This plate carries a treat thrower's drive and closes the food housing in front of it at z 44.5 (x right, y up, z forward from the bottom middle of the product's back). About (−7, 86) it holds a 35 mm gearmotor with its front face at z 31.5, ears 42 mm apart and 0.3 N m, and clears a cam of 28 mm radius whose ramp reaches back to z 28.5; an arm on 4 mm pins at x −63.5 and −30, y 138, z 38.5 swings through it between x −55 and −14 below y 40, pulled by a spring hooked at (0.5, 31), z 75 with 4.1 N, and strikes 8 mm pads, 4 thick, over the chute's walls at (−55, 52) and (−9.5, 43) with up to 80 and 50 N. A circuit board with its front face at z 35.5 has screws at x 28.5 and 63.5, y 71.5 and 124.5, and a light-barrier board sits near (25, 40) at z 52; 30,000 a year. Screws of 2.9 mm from behind hold the plate to the housing at (−62.5, 124), (−60.7, 24) and (−8.3, 24); two more at (−38, 158.2) and (35, 139) also hold the hopper, whose lower end stands in a notch of the plate down to y 117.5. The comb, which stands in for the housing's wall beside the drum, has two tabs 4 mm wide that enter the plate near (−11.7, 51.8) and (22.4, 106). The arm's nose reaches in from the left to the cam's ramp, as far as x −31.6, at y 85.

So many seats in one piece call for injection moulding. I use ABS, 2 mm thick, and lead the hardest blows, those on the pads, into the housing.

The cam runs in a cup of 28.4 mm radius, which leaves 0.4 mm round the flange and keeps crumbs from the motor. The ramp's trough is 0.8 mm deeper than the ramp, and the cup's raised middle is the motor's seat.

Both pads are pressed into cups of 7.6 mm bore and 1.5 mm height. They lie over the chute's walls, the right one where comb and housing meet, so most of the blow goes into those walls and not into the free plate.

Posts carry half-seats for the arm's pins. The window leaves 0.8 mm at each side of the arm. A channel reaches forward to a headed stud for the spring and is open below, so the spring can be hooked on from there.

The wing under the circuit board is stiffened by ribs 1.8 mm wide and 4.2 high.

The part in build123d (millimetres):

```python
"""Motor plate."""

import math
from functools import cache
from build123d import *

WIDTH = 150
HEIGHT = 233
GAP = 0.3  # between mouldings that slide past each other
WALL = 2
DRUM_AT = (-7, 86)
DRUM_Z = 44.5
SHROUD_R = 28.4
COMB_ANGLE = 60
COMB_TABS = (-32, 32)
COMB_TAB_W = 4
PIVOT_Y = 138
PIVOT_Z = 38.5
PIVOT_X, PIVOT_D, PIVOT_PLAY = (-63.5, -30), 4, 0.2
CAP_SCREW = 6
ARM_LEG_X = -39
RAM_X = (-55, -14)
SPRING_AT, SPRING_END_Z, SPRING_ROOM = (0.5, 31), 75, (4.6, 5.8)
STUD_D, STUD_HEAD = 3.4, 5.2  # for the spring's loops
PADS_AT = [(-55, 52), (-9.5, 43)]
PAD_D = 8
PAD_SQUEEZE = 0.4
PAD_CUP = (10.4, 1.5)
FLAG_AT = (25, -97.5)
PLATE_Z = DRUM_Z - WALL
MOTOR_Z = 31.5
PLATFORM_R = 123
MOUTH_Y = 156
CHUTE_X = (-56.3, -12.7)
REED_ROOM = [(-42, MOUTH_Y - 1.8), (-64.5, 112), (-64.5, 77), (CHUTE_X[0], 65)]  # 26 or more off the drum, so that any treat drops past it
HALF_SCREWS = [(-62.5, 124), (-60.7, 24), (-8.3, 24)]
WINDOW_TOP, WINDOW_PLAY, MOTOR_BOSS_H, WING_RIB = 40.6, 0.8, 9, (1.8, 4.2)
SEAT_R, TROUGH_Z = 24.1, 27.7  # the motor's seat, and the floor of the trough in which the ramp runs
PLATE_OUTLINE = [(-64.5, 11), (-4.5, 11), (-4.5, 30), (42, 30), (42, 68), (67.5, 68), (67.5, 128), (39.5, 128), (39.5, 143.5), (-20, 143.5), (-20, 162), (-42.5, 162), (-55.5, 149),
                 (-67, 149), (-67, 76), (-60.5, 67), (-60.5, 27.6), (-64.5, 27.6)]
HOPPER_DRAFT = 1
HOPPER_KNEE_R = 12
HOPPER_X = (-57, 41)
HOPPER_SILL = 117.5
FLARE, FLARE_Y = 35, (173, 129)  # slope of the walls, and the heights at which the left and the right one begin it
HOPPER_SCREWS = [(-38, 158.2), (35, 139)]
REED_LEAN = 15
MAIN_AT, MAIN_SIZE, MAIN_Z, MAIN_EDGE = (46, 98), (42, 60), 35.5, 3.5  # the sockets' solder tails clear the wing's ribs
SENSOR_AT = (FLAG_AT[0], 40)
SENSOR_Z = 52
SENSOR_PEG = -10
SENSOR_SCREW = 11
BIG, SMALL = 2.9, 2.2  # screws for plastics
PILOT, CLEAR, BOSS = {BIG: 2.3, SMALL: 1.75}, {BIG: 3.2, SMALL: 2.5}, {BIG: 5.8, SMALL: 4.6}
MOTOR_EARS = 42
MOTOR_EAR = (7, 0.8)
MOTOR_BOSS = 9
BARRIER = (13.4, 6.4, 10.8)


def tan(angle):
    return math.tan(math.radians(angle))


def polar(radius, angles, about=(0, 0)):
    return [(about[0] + radius * math.cos(math.radians(a)), about[1] + radius * math.sin(math.radians(a))) for a in angles]


COMB_TURN = Location((*DRUM_AT, 0), (0, 0, COMB_ANGLE))
MOTOR_SCREWS = polar(MOTOR_EARS / 2, (90, 270), DRUM_AT)
CAP_SCREWS = [(x, PIVOT_Y + side * CAP_SCREW) for x in PIVOT_X for side in (-1, 1)]
MAIN_HOLES = [(u * (MAIN_SIZE[0] / 2 - MAIN_EDGE), v * (MAIN_SIZE[1] / 2 - MAIN_EDGE)) for u in (-1, 1) for v in (-1, 1)]
MAIN_SCREWS = [(MAIN_AT[0] + x, MAIN_AT[1] + y) for x, y in MAIN_HOLES]


def patch(x, y, radius=0):
    """A rectangle from x[0] to x[1] and from y[0] to y[1]."""
    with BuildSketch() as outline:
        with Locations((sum(x) / 2, sum(y) / 2)):
            Rectangle(abs(x[1] - x[0]), abs(y[1] - y[0]))
        if radius:
            fillet(outline.vertices(), radius)
    return outline.sketch


def strip(x, y, width):
    """A strip round the level or upright line from (x[0], y[0]) to (x[1], y[1])."""
    return patch((x[0] - width / 2, x[1] + width / 2), (y[0] - width / 2, y[1] + width / 2))


def discs(spots, diameter):
    with BuildSketch() as outline:
        with Locations(*spots):
            Circle(diameter / 2)
    return outline.sketch


def figure(points, radius=0):
    with BuildSketch() as outline:
        with BuildLine():
            Polyline(*points, close=True)
        make_face()
        if radius:
            fillet(outline.vertices(), radius)
    return outline.sketch


def grown(sketch, amount):
    with BuildSketch() as outline:
        for face in sketch.faces():
            add(Face(face.outer_wire().offset_2d(amount, kind=Kind.INTERSECTION)) if amount else face)
    return outline.sketch


def drafted(sketch, start, end, draft=1):
    """The sketch at depth start, extruded to depth end. It narrows on the way by the draft, or widens by a negative one."""
    if draft < 0:
        return drafted(grown(sketch, abs(end - start) * tan(-draft)), end, start, -draft)
    with BuildPart() as prism:
        extrude(sketch, abs(end - start), dir=(0, 0, 1), taper=draft)
        if end < start:
            mirror(about=Plane.XY, mode=Mode.REPLACE)
    return prism.part.moved(Pos(0, 0, start))


def pilots(spots, screw, start, end):
    """Holes in which screws cut their thread, with a lead-in at start."""
    with BuildPart() as holes:
        add(drafted(discs(spots, PILOT[screw]), start, end, 0.6))
        add(drafted(discs(spots, PILOT[screw] + 0.6), start, start + math.copysign(0.4, end - start), 45))
    return holes.part


def reed_x(height):
    """Where the reed's back lies at that height."""
    return DRUM_AT[0] - (height - DRUM_AT[1]) * tan(REED_LEAN)


def throat(grow):
    """The way of the treats from the front: throat, drum chamber, room behind the reed and chute, widened by grow."""
    x, y = DRUM_AT
    right, top, root = x + SHROUD_R, MOUTH_Y + 10, reed_x(MOUTH_Y) - GAP
    lip = (CHUTE_X[1], y - math.sqrt(SHROUD_R ** 2 - (x - CHUTE_X[1]) ** 2))
    with BuildSketch() as outline:
        with BuildLine():
            RadiusArc(lip, (right, y), -SHROUD_R)
            Polyline((right, y), (right, FLARE_Y[1]), (right + (top - FLARE_Y[1]) * tan(FLARE), top), (root, top), (root, REED_ROOM[0][1]), *REED_ROOM, (CHUTE_X[0], 0), (CHUTE_X[1], 0), lip)
        make_face()
    return grown(outline.sketch, grow)


def comb_seats(grow, depth):
    """The comb's two tabs, widened by grow, through the wall that starts at that depth."""
    with BuildSketch() as strips:
        for middle in COMB_TABS:
            add(patch((middle - COMB_TAB_W / 2, middle + COMB_TAB_W / 2), (-2 * SHROUD_R, 0)).moved(COMB_TURN))
        add(throat(WALL), mode=Mode.INTERSECT)
        add(throat(0), mode=Mode.SUBTRACT)
    return drafted(grown(strips.sketch, grow), depth, depth + WALL, 0)


def cam_room(grow):
    """The inside of the cup round the cam: a trough for the ramp, and in its middle the motor's seat."""
    rim, seat, floor = SHROUD_R + grow, MOTOR_Z + WALL - grow, TROUGH_Z - grow
    with BuildPart() as room:
        with BuildSketch(Plane.XZ):
            add(figure([(0, seat), (SEAT_R - grow, seat), (SEAT_R - grow + 0.1, floor), (rim - 0.2, floor), (rim, DRUM_Z), (0, DRUM_Z)]))
        revolve(axis=Axis.Z)
    return room.part.moved(Pos(*DRUM_AT))


def spring_stud(length):
    """Hangs along -Y. The spring's loop goes over its head, and lies in the groove between head and collar, at the origin."""
    neck, head = STUD_D / 2, STUD_HEAD / 2
    with BuildPart() as stud:
        with BuildSketch():
            with BuildLine():
                Polyline((0, -3), (0, length), (neck, length), (neck, 2.2), (head, 1.6), (head, 1), (neck, 0.4), (neck, -0.4), (head, -1), (head, -1.5))
                TangentArc((0, -3), (head, -1.5), tangent=(1, 0))
            make_face()
        revolve(axis=Axis.Y)
    return stud.part


def spring_room():
    """Open below, so that the spring is stretched and put on both studs from there."""
    (x, y), (half, high) = SPRING_AT, SPRING_ROOM
    return drafted(patch((x - half, x + half), (y - 5, y + high)), PLATE_Z, SPRING_END_Z, 0.6)


@cache
def make_motor_plate():
    peg, post = [(SENSOR_AT[0] + SENSOR_PEG, SENSOR_AT[1])], [(SENSOR_AT[0] + SENSOR_SCREW, SENSOR_AT[1])]
    (x, y), (half, high) = SPRING_AT, SPRING_ROOM
    with BuildSketch() as outline:
        add(hopper_front(WALL + GAP))
        add(patch((-WIDTH, WIDTH), (HOPPER_SILL - GAP, HEIGHT)), mode=Mode.INTERSECT)
    with BuildSketch() as openings:
        window = (RAM_X[0] - WINDOW_PLAY, RAM_X[1] + WINDOW_PLAY)  # the cocked ram fills it
        add([patch(window, (PIVOT_Y - PLATFORM_R, WINDOW_TOP), 3), patch(window, (PIVOT_Y - PLATFORM_R, WINDOW_TOP - 5))])
        add([outline.sketch, discs(HALF_SCREWS + HOPPER_SCREWS, CLEAR[BIG])])
        with Locations(SENSOR_AT):
            RectangleRounded(BARRIER[0] + 1, BARRIER[1] + 1.4, 0.5)
    with BuildPart() as plate:
        add([drafted(figure(PLATE_OUTLINE, 1.5), PLATE_Z, DRUM_Z, 0), cam_room(WALL)])
        add(drafted(discs(MAIN_SCREWS, BOSS[BIG]), MAIN_Z, PLATE_Z, -1))
        (left, low), (right, top) = MAIN_SCREWS[0], MAIN_SCREWS[-1]
        for xs, ys in (((DRUM_AT[0], right), (low, low)), ((left, right), (top, top)), ((left, left), (low, top)), ((right, right), (low, top))):
            add(drafted(strip(xs, ys, WING_RIB[0]), PLATE_Z, PLATE_Z - WING_RIB[1]))  # stiffens the board's wing
        add([cam_room(0), drafted(openings.sketch, PLATE_Z, DRUM_Z, 0), comb_seats(GAP / 2, PLATE_Z)], mode=Mode.SUBTRACT)
        add(drafted(patch((ARM_LEG_X, DRUM_AT[0] - SEAT_R + WALL + 0.5), (DRUM_AT[1] - 5, DRUM_AT[1] + 5)), PLATE_Z, TROUGH_Z - WALL, -1), mode=Mode.SUBTRACT)  # for the arm's nose
        with BuildSketch(Plane.XY.offset(MOTOR_Z)):  # for the motor's ears
            with Locations(DRUM_AT):
                Rectangle(MOTOR_EAR[0] + 1, MOTOR_EARS + MOTOR_EAR[0] + 1)
        extrude(amount=TROUGH_Z - WALL - MOTOR_Z, taper=-1, mode=Mode.SUBTRACT)
        add(drafted(discs(MOTOR_SCREWS, BOSS[BIG]), MOTOR_Z + WALL, MOTOR_Z + MOTOR_BOSS_H))
        add(drafted(discs(CAP_SCREWS, BOSS[SMALL]), PIVOT_Z, PLATE_Z, -0.5))
        for pivot in PIVOT_X:
            add(drafted(patch((pivot - 1.2, pivot + 1.2), (PIVOT_Y - CAP_SCREW, PIVOT_Y + CAP_SCREW)), PIVOT_Z, PLATE_Z, -0.5))
        with Locations((0, PIVOT_Y, PIVOT_Z)):
            Cylinder((PIVOT_D + PIVOT_PLAY) / 2, 2 * WIDTH, rotation=(0, 90, 0), mode=Mode.SUBTRACT)
        add([drafted(discs(post, BOSS[SMALL]), SENSOR_Z, DRUM_Z, -1), drafted(discs(peg, 3.4), SENSOR_Z, DRUM_Z, -1)])
        add(drafted(discs(peg, 2), SENSOR_Z, SENSOR_Z + 2.5, 3))
        add(drafted(discs(PADS_AT, PAD_CUP[0]), PLATE_Z, PLATE_Z - PAD_CUP[1]))  # hold the stop pads, over the chute's two walls
        add(drafted(discs(PADS_AT, PAD_D - PAD_SQUEEZE), PLATE_Z, PLATE_Z - PAD_CUP[1], 0), mode=Mode.SUBTRACT)
        add(drafted(patch((x - half - 1.8, x + half + 1.8), (y, y + high + 1.8)), DRUM_Z, SPRING_END_Z, 0.6))  # a channel carries the spring's front stud
        add(spring_room(), mode=Mode.SUBTRACT)
        with Locations((x, y, SPRING_END_Z)):
            add(spring_stud(high + 1.2))
        add(drafted(discs([DRUM_AT], MOTOR_BOSS + 0.2), MOTOR_Z, MOTOR_Z + WALL, 0), mode=Mode.SUBTRACT)
        add([pilots(MOTOR_SCREWS, BIG, MOTOR_Z, PLATE_Z), pilots(MAIN_SCREWS, BIG, MAIN_Z, DRUM_Z)], mode=Mode.SUBTRACT)
        add([pilots(CAP_SCREWS, SMALL, PIVOT_Z, DRUM_Z - 0.9), pilots(post, SMALL, SENSOR_Z, DRUM_Z)], mode=Mode.SUBTRACT)
    return plate.part


def hopper_view(corners, grow):
    """Runs on past both rims."""
    with BuildSketch() as view:
        add(figure(corners))
        fillet(view.vertices().filter_by_position(Axis.Y, HOPPER_SILL, HEIGHT), HOPPER_KNEE_R)
    return grown(view.sketch, grow)


def hopper_front(grow):
    low, high, lean = HOPPER_SILL - 10, HEIGHT + 5, tan(HOPPER_DRAFT)
    necks = (reed_x(FLARE_Y[0]), DRUM_AT[0] + SHROUD_R)
    feet = (reed_x(low), necks[1] - (FLARE_Y[1] - low) * lean)
    walls = []
    for side, foot, neck, start, wide in zip((-1, 1), feet, necks, FLARE_Y, HOPPER_X):
        knee = start + abs(wide - neck) / tan(FLARE)
        walls.append([(foot, low), (neck, start), (wide, knee), (wide + side * (high - knee) * lean, high)])
    return hopper_view(walls[1] + walls[0][::-1], grow)


result = make_motor_plate()
```
